- Backs a small camera board and carries it between two upright cheeks at the front of a robot car.
- Datum: middle of the upper pair of camera holes, x across, v up the plate, mm.
- Camera board: 25 wide, from v = -15.5 to 10. M2 holes at x = ±10.5, v = 0 and -12.5. A 16 wide ribbon leaves its top edge and bends back over the plate.
- Cheeks: 3 thick, inner faces 36 apart. Each has two notches in its front edge, 3 deep and 6.8 wide, centred at v = -8 and 6. The cheeks are acrylic, and glue holds the plate in the notches.
- If the car hits a wall, the lens pushes straight back with 100 N near v = -2.5.
- 2,000 needed a year, for indoor use.

The wall strike sets the thickness. Taken as a point load in mid-span, 100 N over 36 mm gives 900 N mm. On a section 27 × 3 that is 900/(27 × 3²/6) = 22 MPa, about a third of what acrylic bears. Three millimetres also fills the notches flush with the cheeks' front edges.

Laser cutting gives the outline and holes in one pass, with no tool to pay for.

The body fills the 36 between the cheeks and runs from v = -16 to 11, so it backs the whole board and ends 1 mm above it, where the ribbon bends over. Two tabs on each side, 6.5 wide, reach through the cheeks to their outer faces. The blow presses them onto the notch floors, with about 30 N on each lower tab and 20 N on each upper one. Four 2.2 holes take M2 screws.

The model, in build123d:

```python
"""Camera plate."""

from build123d import *

SIDES = (-1, 1)
M2_CLEAR = 2.2
ACRYLIC_T = 3
CHEEK_X = 19.5
CAMERA_HOLES = [(side * 10.5, v) for side in SIDES for v in (0, -12.5)]
MOUNT_V, MOUNT_TABS, MOUNT_TAB_W = (-16, 11), (-8, 6), 6.5

with BuildPart() as plate:
    with BuildSketch():
        with Locations((0, sum(MOUNT_V) / 2)):
            Rectangle(2 * CHEEK_X - ACRYLIC_T, MOUNT_V[1] - MOUNT_V[0])
        with Locations(*[(0, v) for v in MOUNT_TABS]):
            Rectangle(2 * CHEEK_X + ACRYLIC_T, MOUNT_TAB_W)
        with Locations(*CAMERA_HOLES):
            Circle(M2_CLEAR / 2, mode=Mode.SUBTRACT)
    extrude(amount=ACRYLIC_T)

result = plate.part
```
